A removable metal block that keeps forceps warm stands in a heated recess of a laboratory wax station, and this part is that recess: it carries the block's 8 N, passes on 30 W from an 84 x 58 mm heater pad bonded beneath it, and works at 50 to 75 °C with wax about. From a datum at the recess's centre, level with the top of its rim, the block is 100 x 74 x 44 mm with 12 mm corners and a 4.5 mm chamfer round its foot, and its top must stand at z +6; a plastic deck's skirt, 110.6 x 84.6 mm outside, comes down on the rim at z 0 and is bedded in sealant; and two insulating spacers with M4 threads stand under the rim at x 0, y ±48.5. The pad runs on 120 V mains, so the recess is earthed through an M4 stud on the outside of its rear wall, at x 25, y -38.7, z -20. The housing's floor is 56 mm below the datum, and 2,000 are made a year.

Wax must not leak past the recess into the wiring, so it is one seamless cup, deep drawn from 1.21 mm 3003 aluminium, which also spreads the pad's heat. A block 44 mm high with its top at +6 fixes the depth at 38 mm.

The inside is 101 x 75 mm, which gives the block 0.5 mm on each side: enough to lift out, close enough to pass heat. The corners are 12.5 mm, following the block's 12. With that radius and depth the cup takes two draws with an anneal between. The floor radius of 4.5 mm lies clear of the block's chamfer, so the block sits flat on the floor, and the flat left underneath, 92 x 66 mm, takes the whole heater.

The flange is 114 x 108 mm. It is wider than the skirt all round for the sealant, and longer in y to reach the two 4.5 mm screw holes outside the skirt.

The spacers insulate the cup, so without its earth a fault in the pad could make the cup and the forceps block live. The program draws the cup alone: the M4 x 10 aluminium earth stud must be welded to its rear wall before the pad is bonded on.

The part in CadQuery (millimetres):

```python
"""Holder well."""

import cadquery as cq

SIDES = (-1, 1)
M4_CLEAR = 4.5
CUP = dict(size=(101, 75, 38), corner=12.5, floor=4.5, t=1.21, flange=(114, 108, 8))
LIP_R = 6
CUP_BOLT_Y = 48.5


def slab(z, size, height, r):
    """A block with round upright corners, standing on height z."""
    return (
        cq.Workplane("XY", origin=(0, 0, z))
        .box(*size, height, centered=(True, True, False))
        .edges("|Z")
        .fillet(r)
    )


def pan_form(pan, grown=0):
    """The punch that draws a pan; grown by t it is the hollow of the die."""
    length, width, depth = pan["size"]
    punch = (
        slab(-depth - grown, (length + 2 * grown, width + 2 * grown), depth + 10 + grown, pan["corner"] + grown)
        .faces("<Z")
        .edges()
        .fillet(pan["floor"] + grown)
    )
    plate = cq.Workplane("XY", origin=(0, 0, -grown)).box(
        length + 90, width + 90, 20, centered=(True, True, False)
    )
    x, y = length / 2 + 9, width / 2 + 9
    lip_edges = cq.selectors.BoxSelector((-x, -y, -grown - 0.01), (x, y, -grown + 0.01))
    return punch.union(plate).edges(lip_edges).fillet(LIP_R - grown)


def drawn(pan):
    *size, r = pan["flange"]
    return (
        pan_form(pan, grown=pan["t"])
        .cut(pan_form(pan))
        .intersect(slab(-100, size, 100, r))
    )


bolt_holes = (
    cq.Workplane("XY")
    .pushPoints([(0, s * CUP_BOLT_Y) for s in SIDES])
    .circle(M4_CLEAR / 2)
    .extrude(-3)
)

result = drawn(CUP).cut(bolt_holes)
```
